Each side of a robot's head has a round white ear, and we want a blue accent that frames a little more than half of it. Work from the ear's centre on the flat side of the head. The ear is a shallow cap 52 mm in diameter whose rim is 2.5 mm high. One M3 screw through its centre pulls it toward the head, and your part has to be held by that same screw, under the ear. The accent should stand slightly above the ear's rim so that the edge looks finished. Left and right should use one part. There is no load beyond the screw's pull and knocks from hands or cleaning. The number needed is 3,000 a year.

An arc by itself has nothing to hold it, so I join it to a thin disc that lies between ear and head. The disc is 1.5 mm thick with a 3.4 mm hole, and the ear's screw clamps it; no second fixing is needed.

Blue ABS, moulded, gives the colour without paint. The arc's inside starts at 26.2 mm radius, 0.2 mm outside the ear, and opens slightly toward the top; the outside starts at 32 mm and leans inward. Both faces thus release from the mould. The two long upper edges are rounded to 1.5 mm. Those round the arc's two ends have a 0.5 mm radius, since hands and cloths pass over them.

A solid arc, 4.5 mm high and over 5 mm wide, would be three times as thick as the disc and would sink on its visible face. So it has a groove from below, 2.2 mm wide and 2.7 mm deep, between 28 and 30.2 mm radius, that stops 1.8 mm short of each end. The groove's two long sides lean by 1° to release from the mould. This leaves walls of about 1.7 mm.

It is 4.5 mm high. The ear stands on the disc, so its rim ends at 1.5 + 2.5 = 4 mm, and the arc stands 0.5 mm above it.

The arc spans 215° with the same section between its two closed ends. Nothing on it is handed, so the same part is simply turned to suit the left or the right side.

CAD program (CadQuery, mm):

```python
"""Ear arc."""

import cadquery as cq

EAR_D = 52
ARC_D = 64
ARC_H = 4.5
ARC_WEB = 1.5
ARC_SPAN = 215
END_R = 0.5
GROOVE_IN, GROOVE_OUT, GROOVE_H = 28, 30.2, 2.7
GROOVE_END = 3.6  # degrees, which leave 1.8 mm at each end

section = (
    cq.Sketch()
    .polygon([
        (EAR_D / 2 + 0.2, 0),
        (ARC_D / 2, 0),
        (ARC_D / 2 - 0.3, ARC_H),
        (EAR_D / 2 + 0.4, ARC_H),
        (EAR_D / 2 + 0.2, 0),
    ])
    .vertices(">Y")
    .fillet(1.5)
)
arc = (
    cq.Workplane("XZ")
    .placeSketch(section)
    .revolve(ARC_SPAN, (0, 0, 0), (0, 1, 0))
    .edges("%LINE")
    .edges(">Z")
    .fillet(END_R)  # runs on down both sides of each end
)

# the groove from below keeps the walls even
groove = (
    cq.Workplane("XZ")
    .polyline([
        (GROOVE_IN, 0),
        (GROOVE_OUT, 0),
        (GROOVE_OUT - 0.05, GROOVE_H),
        (GROOVE_IN + 0.05, GROOVE_H),
    ])
    .close()
    .revolve(ARC_SPAN - 2 * GROOVE_END, (0, 0, 0), (0, 1, 0))
    .rotate((0, 0, 0), (0, 0, 1), GROOVE_END)
)

web = cq.Workplane("XY").circle(EAR_D / 2 + 0.3).circle(1.7).extrude(ARC_WEB)

result = arc.cut(groove).union(web)
```
